Four identical covers close the corners of a robot's tall column. For each, the datum is the corner's vertical axis, with z = 0 at the column's lower edge.

The frame offers two aluminium plates with 102 mm radius rims. M3 threads enter the lower rim at z = 7, at 45°, and the upper one at z = 702, at 5 and 85° round the quarter. Nothing supports the cover between them. A domed top starts at z = 712 and should show a fine, even seam. Flat strips or doors lie over both vertical edges, with inner faces 105.4 mm from the axis and edges 1 mm past it. The plates' lands begin 8 mm past it.

People will touch and wipe it daily, and it may warm by 10 K against the frame. White. That makes 120 a year.

The shape is one radius over the full height, so flat sheet will do: 3 mm white ABS, laser-cut and rolled hot over a form. The curve itself gives the stiffness that lets the sheet span nearly 700 mm between the plates.

The inside follows the 102 mm rims. The ends run 7.5 mm straight, under the strips and short of the lands. The height is 711.2 mm, leaving a seam of 0.8 mm below the dome.

ABS grows by roughly 0.09 mm per metre and degree, and the cooler frame doesn't grow with it. Over 695 mm and 10 K that is about 0.6 mm. The three 3.8 mm holes give an M3 screw 0.4 mm each way at either end, which takes it up along with the scatter of rolling. The four corners are quarter turns of each other, so one cut sheet fits them all.

The part in CadQuery (millimetres):

```python
"""Column panel."""

from math import cos, radians, sin
import cadquery as cq

CORNER_R = 102  # of the plates; the panels wrap round it
SKIN_T = 3
SKIN_HOLE = 3.8  # takes up the scatter of cut and rolled sheet
PANEL_TUCK = 7.5  # straight edge of a panel, under a strip
PLATE_T = 8
DECK_Z = 268
GAP_H = 48
TOP_Z = 1025
SEAM_Z, SEAM_GAP = 1039, 0.8
GAP_Z = DECK_Z + PLATE_T + SKIN_T
COLUMN_Z = GAP_Z + GAP_H
FOOT_Z = COLUMN_Z + SKIN_T
FOOT_ROW, TOP_ROW = (z + PLATE_T / 2 for z in (FOOT_Z, TOP_Z))  # heights of the skin screws
FOOT_ANGLES = (45,)
TOP_ANGLES = (5, 85)


def panel(bottom, top, rows):
    """A white corner about its own axis, from -y toward +x. rows: height and angles of its screws."""
    outer = CORNER_R + SKIN_T
    c, s = cos(radians(-45)), sin(radians(-45))
    skin = (
        cq.Workplane("XY")
        .moveTo(-PANEL_TUCK, -outer)
        .lineTo(0, -outer)
        .threePointArc((outer * c, outer * s), (outer, 0))
        .lineTo(outer, PANEL_TUCK)
        .lineTo(CORNER_R, PANEL_TUCK)
        .lineTo(CORNER_R, 0)
        .threePointArc((CORNER_R * c, CORNER_R * s), (0, -CORNER_R))
        .lineTo(-PANEL_TUCK, -CORNER_R)
        .close()
        .extrude(top - bottom)
    )
    for z, angles in rows:
        drill = cq.Workplane("XZ", origin=(0, 0, z - bottom)).circle(SKIN_HOLE / 2).extrude(outer + 1)
        for a in angles:
            skin = skin.cut(drill.rotate((0, 0, 0), (0, 0, 1), a))
    return skin


COLUMN_PANEL = COLUMN_Z, SEAM_Z - SEAM_GAP, [(FOOT_ROW, FOOT_ANGLES), (TOP_ROW, TOP_ANGLES)]

result = panel(*COLUMN_PANEL)
```
